- Needed: 10 million a year, one per tube, at the lowest cost.
- Purpose: closes a 1.5 mL sample tube, and stays attached to it when open, leaving 10 mm round the tube's axis free for a pipette.
- Datum: the cap's mouth plane when shut, up positive, mm.
- Tube neck: 9.3 outside, 8.1 bore, flat rim at +7.25. Its thread is 10.3 over the crest, pitch 2.1, one right-hand start, ending at +6.1.
- Seal: a bought O-ring, 7 bore, 1 cord, carried by the cap and squeezed to 0.75 on the rim.
- Anchorage on the tube: a round seat, 10.4 across, from -2.05 to -0.95, between a 12.3 flange below and an 11.3 bead above. The cap must still turn 2.5 times.
- Headroom when shut: 11 above the datum.
- Loads: 150 N mm from gloved fingers, 1.7 bar inside, a 5 N tug.
- Surroundings: -80 to 121 °C, ethanol, bleach. A frozen tube is thawed before it is opened.

The cap must turn yet stay attached, so a strap joins it to a loose ring on the tube's seat. Moulding all three as one piece in medical polypropylene saves a part and an assembly step, and polypropylene stands the folding and the steam. It turns brittle below about 0 °C, so the strap must not be folded until the tube has thawed.

The ring's 10.6 mm bore passes the thread and snaps over the bead. A flare leads it on, and the square top edge catches underneath. The strap thins from 0.6 mm at the cap to 0.3 mm where it folds, which keeps the bending strain near 9%.

Under the roof, a 7.3 mm plug stretches the O-ring 4%, and a 7.6 mm lip keeps it there. The ceiling is at 8.0 mm, 0.75 mm over the rim. The groove is 9.6 mm across, the same as the thread's crest, so the nose of the mould's core can unscrew out through the thread. The threaded length is drawn as a plain 10.3 mm bore.

Twelve notches in the mouth hold the cap while the core turns. Outside, 36 flutes above a plain band give grip.

The model, in CadQuery:

```python
"""Cap. The cap as it stands open, or flat as it leaves the mould."""

from math import radians, tan
import cadquery as cq

DRAFT, EDGE_R, CORNER_R = 0.5, 0.1, 0.25
TUBE_L = 46
FLANGE_Z = 35.1
FLANGE_H = 1.6
SEAT_H = 1.1
BEAD_H = 0.7
NECK_D = 9.3
SEAT_Z = FLANGE_Z + FLANGE_H
BEAD_Z = SEAT_Z + SEAT_H
BEAD_TOP = BEAD_Z + BEAD_H
MOUTH_GAP = 0.25  # the shut cap stands clear of the bead, so that it always tightens on its seal
SHUT_Z = BEAD_TOP + MOUTH_GAP
THREAD_D, PITCH, TURNS = 10.3, 2.1, 2
THREAD_Z = 40.2
ROOT_W = 1
PLAY = 0.3  # of the cap on the neck
CORD = 1
SQUEEZE = 0.25 * CORD  # at the closing torque; the groove is then 80% full down to the plug's lip
GROOVE_D = NECK_D + PLAY  # the bore of the cap's thread too, so that the core's nose unscrews through it
CAP_D, CAP_TOP_D, CAP_H, CAP_EDGE_R = 12.3, 12.1, 9.2, 0.3
BAND_H = 1.8
ROOF = 1  # inside the plug
FLUTES, FLUTE_R, FLUTE_DEPTH = 36, 0.3, 0.25
NOTCHES, NOTCH_W, NOTCH_DEPTH, NOTCH_DRAFT = 12, 1, 0.4, 10
MOUTH_D, MOUTH_H, LEAD_IN = THREAD_D + PLAY, 0.5, 0.5
PLUG_D, PLUG_BORE, PLUG_L, NOSE_D = 7.3, 6.4, 1.6, 6.9  # its nose leads into the O-ring and the tube
LIP_D, LIP_RAMP = 7.6, 0.3  # keeps the O-ring on the plug and strips off the core
CEILING = TUBE_L + CORD - SQUEEZE - SHUT_Z
THREAD_END = THREAD_Z + TURNS * PITCH + ROOT_W / 2 - SHUT_Z
RING_D, RING_T, RING_BEVEL = 13, 0.9, 0.25  # nearly square, so that a pull doesn't roll it over the bead
RING_BORE, RING_LEAD = 10.6, 0.3  # passes the thread and snaps over the bead
RING_Z = SEAT_Z + (SEAT_H + RING_T) / 2
STRAP_W, STRAP_BLEND, STRAP_SUNK = 3, 1, 0.3
CAP_ROOT_T, RING_ROOT_T, WEB_T = 0.6, 0.45, 0.3
BEND_R, LAND, RAMP = 1.5, 1, 1.5
REACH, FOLD = 12.2, 95  # from the axis to the strap's fold; the cap's swing from open to shut
FOLD_AT = cq.Vector(-REACH, 0, SHUT_Z + WEB_T / 2)
CAP_OPEN = (cq.Location(FOLD_AT) * cq.Location((0, 0, 0), (0, 1, 0), -FOLD)
            * cq.Location((REACH, 0, -WEB_T / 2)))
RING_TOP = cq.Plane(CAP_OPEN.inverse * cq.Location((0, 0, RING_Z)))  # in the cap's coordinates
KNEE = cq.Vector(RING_TOP.origin.dot(RING_TOP.zDir) / RING_TOP.zDir.x, 0, 0)  # where the strap's two legs would meet
BEND_SAVES = 2 * BEND_R / tan(radians(FOLD / 2)) - radians(180 - FOLD) * (BEND_R + WEB_T / 2)  # the corner less the arc
SPAN = KNEE.Length + (RING_TOP.origin - KNEE).Length - BEND_SAVES  # from cap to ring, as moulded
RING_FLAT = cq.Plane((-SPAN, 0, 0), (-1, 0, 0), (0, 0, -1))


def side_view(*points):
    return [(p.x, p.z) for p in points]


def strap_end(root_t):
    """Distance from cap or ring, and thickness."""
    return (-STRAP_SUNK, 0), (-STRAP_SUNK, root_t), (LAND, root_t), (LAND + RAMP, WEB_T)


flat = False

ring_top = RING_FLAT if flat else RING_TOP
plug_end, lip_top, hollow = CEILING - PLUG_L, CEILING - CORD, CAP_H - ROOF
cap_end = [cq.Vector(-CAP_D / 2 - along, 0, thick) for along, thick in strap_end(CAP_ROOT_T)]
ring_end = [ring_top.toWorldCoords((-RING_D / 2 - along, 0, -thick)) for along, thick in strap_end(RING_ROOT_T)]

# Skirt, roof, and the hollow plug with the O-ring's groove
profile = cq.Sketch().polygon([
    (MOUTH_D / 2, 0), (CAP_D / 2, 0), (CAP_TOP_D / 2, CAP_H), (0, CAP_H), (0, hollow),
    (PLUG_BORE / 2 - EDGE_R / 2, hollow), (PLUG_BORE / 2, plug_end), (NOSE_D / 2, plug_end),
    (LIP_D / 2, plug_end + LEAD_IN), (LIP_D / 2, lip_top), (PLUG_D / 2, lip_top + LIP_RAMP), (PLUG_D / 2, CEILING),
    (GROOVE_D / 2, CEILING), (GROOVE_D / 2, THREAD_END + LEAD_IN), (THREAD_D / 2, THREAD_END),
    (THREAD_D / 2, MOUTH_H + LEAD_IN), (MOUTH_D / 2, MOUTH_H), (MOUTH_D / 2, 0),
])
for x, y, radius in (
    (CAP_TOP_D / 2, CAP_H, CAP_EDGE_R),
    (PLUG_BORE / 2 - EDGE_R / 2, hollow, CORNER_R),
    (PLUG_D / 2, CEILING, EDGE_R),
    (GROOVE_D / 2, CEILING, EDGE_R),
):
    profile = profile.vertices(cq.selectors.NearestToPointSelector((x, y, 0))).fillet(radius).reset()
cap = cq.Workplane("XZ").placeSketch(profile).revolve()

# Flutes for the fingers, above a plain band
flutes = (
    cq.Workplane("XY", origin=(0, 0, BAND_H))
    .polarArray(CAP_D / 2 - FLUTE_DEPTH + FLUTE_R, 0, 360, FLUTES)
    .circle(FLUTE_R)
    .extrude(CAP_H, taper=-DRAFT)
)

# Notches inside the mouth, by which the mould holds the cap while its core unscrews
notches = (
    cq.Workplane("XY")
    .polarArray(MOUTH_D / 2, 0, 360, NOTCHES)
    .rect(NOTCH_W, NOTCH_W)
    .extrude(NOTCH_DEPTH, taper=NOTCH_DRAFT)
)
cap = cap.cut(flutes).cut(notches)

# Strap: flush with the mouth and the ring, and thinnest where it folds
strap = cq.Workplane("XZ")
if flat:
    strap = strap.polyline(side_view(*cap_end, *reversed(ring_end)))
else:
    setback = BEND_R / tan(radians(FOLD / 2))  # from the knee to either end of the bend
    cap_bend = [KNEE + cq.Vector(setback, 0, thick) for thick in (0, WEB_T)]
    ring_bend = [KNEE + ring_top.xDir * setback - ring_top.zDir * thick for thick in (0, WEB_T)]
    strap = (
        strap.polyline(side_view(*cap_end, cap_bend[1]))
        .tangentArcPoint(*side_view(ring_bend[1]), relative=False)
        .polyline(side_view(*reversed(ring_end), ring_bend[0]), includeCurrent=True)
        .tangentArcPoint(*side_view(cap_bend[0]), relative=False)
    )
strap = strap.close().extrude(STRAP_W / 2, both=True)

# Ring: its flared bore leads it over the bead, and its square top edge catches under it
ring = (
    cq.Workplane(cq.Plane(ring_top.origin, ring_top.xDir, -ring_top.yDir))
    .polyline([(RING_BORE / 2, 0), (RING_BORE / 2, -RING_T / 2), (RING_BORE / 2 + RING_LEAD, -RING_T),
               (RING_D / 2 - RING_BEVEL, -RING_T), (RING_D / 2, RING_BEVEL - RING_T), (RING_D / 2, 0)])
    .close()
    .revolve()
)
cap = cap.union(strap).union(ring)

# Blends at the strap's four roots
result = (
    cap.faces("|Y")
    .edges()
    .filter(lambda e: round(e.Length(), 2) in (CAP_ROOT_T, RING_ROOT_T))
    .fillet(STRAP_BLEND)
)
```
